This part closes the front of a round pressure hull at 100 m depth and holds the camera's window. Take the end face of the hull's tube as datum: the tube is 116 mm outside, with a 112 mm bore down to 14 mm; a cone leads into it, from 113.8 mm at the end face to 112 mm at a depth of 2.5 mm. The window is a glass disc, 62 mm across and 6 mm thick, whose rear face, chamfered by 0.5 mm at its edge, lies 22.5 mm ahead of the datum; a ring threaded M70 × 0.75 holds it from the front. A 56.8 mm mask, 0.5 mm thick, lies behind the glass. Four M4 studs, 6.5 mm long, come from behind at ±16 and ±36.5 mm from the axis and pull with 750 N each. They pass the camera's plate, 90 mm across and 1.5 mm thick, which they clamp against the cap at the datum, so 5 mm of each stud reaches into the cap. It works in salt water on a vehicle that must float. We build 2,000 a year.

The cap must carry 1 MPa, seal on the tube and on the glass, and stay light. It is turned from 6061-T6, pocketed by milling and anodised.

A spigot of 111.9 mm reaches 13 mm into the tube with two grooves for 2 mm O-rings. The glass seals on its edge, in a recess for 1.5 mm cord, so its rear face rests straight on metal. The water pushes it there with 1·π/4·62² = 3.0 kN, about 8 MPa on the seat. A shallow step behind takes the mask.

The outside tapers from 116 to 76 mm. From behind, pockets in five steps follow that cone and leave at least 2.6 mm of wall. Between them stand four ribs, 8 mm wide, exactly where the M4 studs need depth. The front is threaded M70 × 0.75, with a relief so that the ring can run home.

The model, in CadQuery:

```python
"""Front cap."""

import math
import cadquery as cq

GLAND = {2: (2.65, 1.5), 1.5: (2, 1.2), 1: (1.3, 0.8)}  # O-ring cord: the groove's width, and its depth from the face that is sealed
CORNERS = [(1, 1), (-1, 1), (-1, -1), (1, -1)]
HULL_D = 116
HULL_BORE = 112
SPIGOT_D, SPIGOT_BORE, SPIGOT_L, SEAL_AT = HULL_BORE - 0.1, 106, 13, (4.3, 9)  # two O-rings on the spigot
TIE_X = 16
TIE_Y = 36.5
TIE_THREAD = 4
TIE_STUD = 6.5
TIES = [(sx * TIE_X, sy * TIE_Y) for sx, sy in CORNERS]
WINDOW_D = 62
WINDOW_SEAT = 22.5
BEZEL_D = 70
MASK_D = 56.8
SNOUT, SNOUT_FLOOR = 32.5, 26.7
FRONT_CAP_OUT = [(76, SNOUT, 0.5), (76, 25), (88, 14), (HULL_D, 3, -3), (HULL_D, 0, 0.3), (SPIGOT_D, 0), (SPIGOT_D, -SPIGOT_L, 1)]
FRONT_CAP_IN = [(BEZEL_D, SNOUT), (BEZEL_D, SNOUT_FLOOR), (WINDOW_D + 0.1, SNOUT_FLOOR, 0.4), (WINDOW_D + 0.1, WINDOW_SEAT), (MASK_D + 0.3, WINDOW_SEAT),
                (MASK_D + 0.3, WINDOW_SEAT - 0.6), (53, WINDOW_SEAT - 0.6), (53, 18), (72, 18, -2), (72, 0), (SPIGOT_BORE, 0), (SPIGOT_BORE, -SPIGOT_L, 0.5)]
FRONT_CAP_GROOVES = [(HULL_BORE - 2 * GLAND[2][1], -z, GLAND[2][0]) for z in SEAL_AT]  # diameter, middle, width
FRONT_CAP_RECESSES = [(BEZEL_D + 0.4, SNOUT_FLOOR + 0.65, 1.3), (WINDOW_D + 2 * GLAND[1.5][1], WINDOW_SEAT + 2, GLAND[1.5][0])]
CAP_POCKETS, CAP_RIB = [(52.5, 4), (48.5, 7), (44.5, 10), (41, 13), (39, 16)], 8  # radius and floor of the steps that lighten the cap between its ribs


def section(outside, inside):
    """The half section of a turned piece, on the XZ plane."""
    rows = [*outside, *inside[::-1]]
    points = [(d / 2, z) for d, z, *_ in rows[::-1]]
    half = cq.Sketch().polygon([*points, points[0]])
    for d, z, edge in (row for row in rows if len(row) > 2):
        corner = half.reset().vertices(cq.selectors.NearestToPointSelector((d / 2, z, 0)))
        half = corner.chamfer(edge) if edge > 0 else corner.fillet(-edge)
    return half.reset()


def grooves(rows, to):
    """Rings of grooves (diameter, middle, width) that run from their floor, outward or inward, to the diameter `to`."""
    cuts = cq.Workplane("XZ")
    for d, z, width in rows:
        cuts = cuts.moveTo((d + to) / 4, z).rect(abs(to - d) / 2, width)
    return cuts.revolve(360, (0, 0, 0), (0, 1, 0))


def cap_pockets(radius):
    """Four pockets between the ribs that take the tie rods."""
    return (
        cq.Sketch()
        .circle(radius)
        .circle(27, mode="s")
        .push([cq.Location((x, y, 0), (0, 0, 1), math.degrees(math.atan2(y, x))) for x, y in TIES])
        .rect(40, CAP_RIB, mode="s")
        .reset()
        .clean()
        .vertices()
        .fillet(5.5)
        .reset()
    )


cap = (
    cq.Workplane("XZ")
    .placeSketch(section(FRONT_CAP_OUT, FRONT_CAP_IN))
    .revolve(360, (0, 0, 0), (0, 1, 0))
    .cut(grooves(FRONT_CAP_GROOVES, HULL_D))
    .cut(grooves(FRONT_CAP_RECESSES, 50))
)
for radius, floor in CAP_POCKETS:
    cap = cap.cut(cq.Workplane("XY").placeSketch(cap_pockets(radius)).extrude(floor))
cap = cap.cut(cq.Workplane("XY").pushPoints(TIES).circle(TIE_THREAD / 2).extrude(TIE_STUD))  # M4

result = cap
```
